In a hand pump, a tank tube is squeezed between a front casting and a rear cap. This part runs through the oil along the tank's axis and provides the squeeze.
- Datum: the floor of the front casting's tank socket. An M10 hole starts there, threaded 15.5 mm deep and drilled to 18 mm.
- At the rear, a blind nut outside the cap reaches inwards. Its M10 thread opens 402 mm behind the datum and is 16.5 mm deep.
- Clamping force 24 kN, set by turning the nut.
- The tank's bore is 50 mm, and its oil volume should not suffer.
- Needed: 4,000 a year.

At 24 kN the M10 thread, with 58 mm² of stress area, sees 414 MPa. That is above the yield of S355, so the rod is 42CrMo4. It is sawn from 10 mm bar, the thread's own diameter, so only the ends need the lathe. The rod takes up just 79 mm² of the tank's section.

The length is 402 + 13 + 13 = 428 mm, which puts 13 mm of thread into each end. That leaves 2.5 mm of thread free in the casting and 3.5 mm in the nut, so neither runs out before the joint is tight. Each end is threaded for 20 mm and has a 1 mm chamfer to start it.

Tightening stretches the rod by 24,000 × 402 / (78.5 × 210,000) = 0.58 mm. That stretch keeps most of the clamp if the joint settles a little. The rod is blackened.

The model, in CadQuery:

```python
"""Tie rod, drawn rearwards along z from its front end, which lies 13 mm ahead of the datum, inside the casting.

The X constants are places along the pump, positive towards the front; the datum is at FLOOR_X.
"""

import cadquery as cq

REAR_X = -42
SOCKET_DEPTH = 10
CAP_X = -398
CAP_L = 66
FLOOR_X = REAR_X + SOCKET_DEPTH
ROD_D = 10
ROD_IN = 13
NUT_L = 30
ROD_L = FLOOR_X + ROD_IN - (CAP_X - CAP_L + NUT_L - ROD_IN)

rod = (
    cq.Workplane("XY")
    .circle(ROD_D / 2)
    .extrude(ROD_L)
    .faces("|Z")
    .edges()
    .chamfer(1)
)

result = rod
```
